Two of these cross the hull of a tracked robot, under the front and rear ends of its payload deck. Positions are measured from the beam's middle.

- It stands on two posts of 30 mm square steel tube, centred 256 mm to either side. The posts are cut to suit its depth.
- Stringers of 30 mm square tube meet one of its sides at 215 mm left and right. Their tops are flush with its top.
- A sheet cover lies flat on the top face.
- Two M6 deck screws enter from above at 142 mm left and right. They are undone often, and rain must not get past them.
- Worst load: the whole payload, 1,000 N, at mid-span.
- The hull around it is welded mild steel, coated afterwards.
- 240 a year.

Between posts the span is 512 mm, so 1,000 N in the middle gives 128 N m. A 30 × 30 × 1.5 mm tube in S235 has a section modulus of about 1,500 mm³, and the stress is 85 MPa. The same depth as the stringers lets their ends butt fully against its side. I saw it to 542 mm, which brings its ends flush with the outsides of the posts. The ends stay open, so weld gas escapes without a vent hole.

A 1.5 mm wall holds little more than one turn of M6 thread. The deck screws therefore go into closed rivet nuts, which also stop water. Their holes are 9 mm, because a standard M6 rivet nut has a 9 mm body and an 8 mm hole would be 1 mm too small. They are countersunk to 10.5 mm across so that the heads lie flush and the cover rests flat. Welding pulls the frame about, so these two holes are drilled from a template after the hull is welded.

The part in build123d (millimetres):

```python
"""Deck beam."""

from build123d import *

TUBE, TUBE_WALL = 30, 1.5
POST_X = 256
NUT_SUNK = 0.75  # depth of the countersink under the head of a closed rivet nut
DECK_SCREW_X = 142
BEAM_L = 2 * POST_X + TUBE
TUBE_CORNER = 2
length = BEAM_L
nuts = (-DECK_SCREW_X, DECK_SCREW_X)
vent = False

with BuildPart() as tube:
    with BuildSketch(Plane.YZ):
        RectangleRounded(TUBE, TUBE, TUBE_CORNER)
        RectangleRounded(TUBE - 2 * TUBE_WALL, TUBE - 2 * TUBE_WALL, TUBE_CORNER - TUBE_WALL, mode=Mode.SUBTRACT)
    extrude(amount=length / 2, both=True)
    for x in nuts:
        with Locations((x, 0, TUBE / 2)):
            CounterSinkHole(9 / 2, 9 / 2 + NUT_SUNK, TUBE_WALL + 1, 90)  # M6 rivet nuts
    if vent:
        with Locations((0, 0, TUBE / 2)):
            Hole(4 / 2, TUBE_WALL + 1)

result = tube.part
```
